- Carries one motor of a small quadcopter and must come out singly after a crash.
- Datum: centre of the craft, x outward along the arm.
- Flat plates clamp it from above and below, out to about x = 29 mm. Two M2 screws pass through all three at x = 7.07 and 24.75 mm, on the axis.
- Identical neighbours lie at 90 degrees on both sides, so each has the quarter between two planes at ±45 degrees through the centre.
- Motor axis at x = 88 mm. The motor has M2 screws on a 9 or 12 mm circle, at 45 degrees to the arm, and a shaft clip in the middle that must turn freely.
- Loads at the motor: 5 N upward thrust, and a 50 N knock from any direction.
- Outdoor use with motor vibration.
- 1,600 a year.

A flat, narrow beam with accurate holes suits routing from sheet, here 3.5 mm phenolic laminate. The shank is 8.8 mm wide at the root and tapers to 6 mm at the motor, as the bending moment falls.

At the outer screw hole 6.7 mm of width is left. Full thrust causes 5 x 63.3 / 13.7 = 23 MPa there, which the laminate bears. A 50 N knock up or down causes ten times that and would break it. Arms for flight need the same shape in carbon laminate.

The root ends in two 45-degree shoulders, each 0.02 mm short of its plane, so neighbours butt and resist swivelling. The screw holes are 2.1 mm for the same reason.

Four radial slots, 2.2 mm wide, take both motor circles. The relief hole for the shaft clip is 4.8 mm, which leaves a 1 mm web to the slots below its chamfer. The motor pad is 15.4 mm wide. The upper edge has a 0.3 mm chamfer.

The model, in build123d:

```python
"""Arm. The root butts against both neighbours and has two screws of its own; with those out, the arm draws out of the built frame."""

import math
from build123d import *

ARM_T = 3.5
EDGE_BREAK = 0.3  # chamfer on the upper face, round the outline and the shaft relief
M2_CLEAR = 2.2
MOTOR_R = 176 / 2
MOTOR_CIRCLES = (9, 12)  # bolt circles of 14xx to 20xx motors, M2
MOTOR_SLOT_W = M2_CLEAR
SHAFT_RELIEF_D = 4.8  # leaves a web of 1 mm and a whole seat for the screw heads on the 9 mm circle
ROOT_GAP = 0.02  # between a shoulder and the plane on which it butts against its neighbour
ROOT_TIP = 1.2  # half the width of the blunt point
SHANK_ROOT_W, SHANK_NECK_W, MOTOR_PAD_W = 8.8, 6, 15.4
INNER_BOLT, OUTER_BOLT = 5, 17.5  # x and y of an arm's two screws
ARM_HOLE_D = 2.1  # in arm and bottom plate, close on these screws so that a knock can't swivel the arm
ROOT_SET_BACK = ROOT_GAP * math.sqrt(2)
ARM_OUTLINE = [  # x, y, corner radius
    (ROOT_TIP + ROOT_SET_BACK, ROOT_TIP, 0.5),
    (SHANK_ROOT_W / 2 + ROOT_SET_BACK, SHANK_ROOT_W / 2, 1), (34, SHANK_ROOT_W / 2, 20),
    (MOTOR_R - 10.5, SHANK_NECK_W / 2, 2.5), (MOTOR_R - 6.8, MOTOR_PAD_W / 2, 4),
    (MOTOR_R + 6.7, MOTOR_PAD_W / 2, 5), (MOTOR_R + 11, 2.8, 0.7), (MOTOR_R + 6.2, 1.3, 1.2)]


def rounded(corners):
    """A face through corners (x, y, radius)."""
    with BuildSketch(mode=Mode.PRIVATE) as sketch:
        with BuildLine():
            Polyline([c[:2] for c in corners], close=True)
        make_face()
        for x, y, radius in corners:
            if radius:
                fillet(sketch.vertices().sort_by_distance((x, y, 0))[0], radius)
    face = sketch.face()
    return face if face.normal_at().Z > 0 else -face


def break_edge(part):
    """Chamfers the outline of a plate's upper face."""
    chamfer(part.faces().sort_by(Axis.Z)[-1].outer_wire().edges(), EDGE_BREAK)


small, large = MOTOR_CIRCLES
with BuildPart() as arm:
    with BuildSketch():
        add(rounded([*ARM_OUTLINE, *((x, -y, r) for x, y, r in reversed(ARM_OUTLINE))]))
        with Locations(*[(bolt * math.sqrt(2), 0) for bolt in (INNER_BOLT, OUTER_BOLT)]):
            Circle(ARM_HOLE_D / 2, mode=Mode.SUBTRACT)
        with Locations((MOTOR_R, 0)):
            Circle(SHAFT_RELIEF_D / 2, mode=Mode.SUBTRACT)
            with PolarLocations((small + large) / 4, 4, start_angle=45):
                SlotCenterToCenter((large - small) / 2, MOTOR_SLOT_W, mode=Mode.SUBTRACT)
    extrude(amount=ARM_T)
    break_edge(arm)
    chamfer(arm.faces().sort_by(Axis.Z)[-1].inner_wires().sort_by_distance((MOTOR_R, 0, ARM_T))[0].edges(), EDGE_BREAK)

result = arm.part
```
